Two friction discs of a motor's holding brake must turn with the shaft yet slide freely along it, and this hub connects them. It sits on a 15 mm shaft seat, 6 mm long, with a keyway 3 mm wide whose floor is 6.6 mm from the axis; in front the seat ends at an 18 mm shoulder. Measured from that shoulder, the discs lie at 1.6 to 3.6 and 4.4 to 6.4 mm, with webs 0.2 mm inside those faces. Each has six grooves in its bore, 2.8 mm wide and 22.6 across, between lands on 19.6 mm. A brake plate with a bore of only 15 mm follows at 6.4 mm. The brake slips at up to 1.6 N m, and is slid over the hub as a finished unit. 20,000 a year, dry, at about 100 C.

A toothed outline that is the same from end to end, with a key in the bore, is what pressing powder does in one stroke; cutting six teeth and broaching a bore would take several. So the hub is sintered steel.

The teeth are 2.6 mm wide, 22 mm over their tips and 19 at the root. That leaves 0.1 mm at each flank and 0.3 at tips and roots, and the discs slide. Between root and bore 2 mm of wall remains.

The hub fills the 6 mm seat and ends 0.4 mm short of the plate behind. The hindmost disc's web therefore has 1 mm of full tooth under it. The last 0.4 mm of the teeth is eased, so that the discs find their way on.

The bore is 15.06, with room for retaining compound. The key, 2.92 wide, is part of the hub. It touches the keyway over 0.67 x 6 mm: at 1.6 N m that is about 57 MPa without help from the compound.

The model, in CadQuery:

```python
"""Brake hub."""

import math

import cadquery as cq

LEAD_IN = 0.4
KEY_W = 3
KEY_PLAY = 0.08
HUB_KEY_Y = 6.6
SPLINES = 12  # twice the number of teeth
SPLINE_D = 22
SPLINE_ROOT_D = 19
SPLINE_W = 2.6
HUB_L = 6
HUB_BORE = 15.06


def half_section(points):
    """A profile of (radius, z) points to revolve about z."""
    return cq.Workplane("XZ").polyline(points).close()


def splined_shaft(length):
    tip, half_w = SPLINE_D / 2, SPLINE_W / 2
    corner = math.sqrt(tip**2 - half_w**2)
    tooth = (
        cq.Workplane("XY")
        .moveTo(0, -half_w)
        .lineTo(corner, -half_w)
        .threePointArc((tip, 0), (corner, half_w))
        .lineTo(0, half_w)
        .close()
        .extrude(length)
    )
    shaft = cq.Workplane("XY").circle(SPLINE_ROOT_D / 2).extrude(length)
    teeth = SPLINES // 2
    for i in range(teeth):
        shaft = shaft.union(tooth.rotate((0, 0, 0), (0, 0, 1), i * 360 / teeth))
    return shaft.edges("|Z").fillet(0.3)


def keyed_bore(d, key_y, length):
    key = (
        cq.Workplane("XY")
        .center(0, key_y + KEY_PLAY + d / 2)
        .rect(KEY_W - KEY_PLAY, d)
        .extrude(length)
    )
    return cq.Workplane("XY").circle(d / 2).extrude(length).cut(key)


hub = splined_shaft(HUB_L).cut(keyed_bore(HUB_BORE, HUB_KEY_Y, HUB_L))

# The teeth are eased where the discs come on; the flat at their tips spares the punch's edge.
tip, land = SPLINE_D / 2, HUB_L - LEAD_IN
easing = half_section(
    [(tip - 0.9, HUB_L), (tip - 0.2, land), (tip + 1, land), (tip + 1, HUB_L)]
).revolve(360, (0, 0), (0, 1))

result = hub.cut(easing)
```
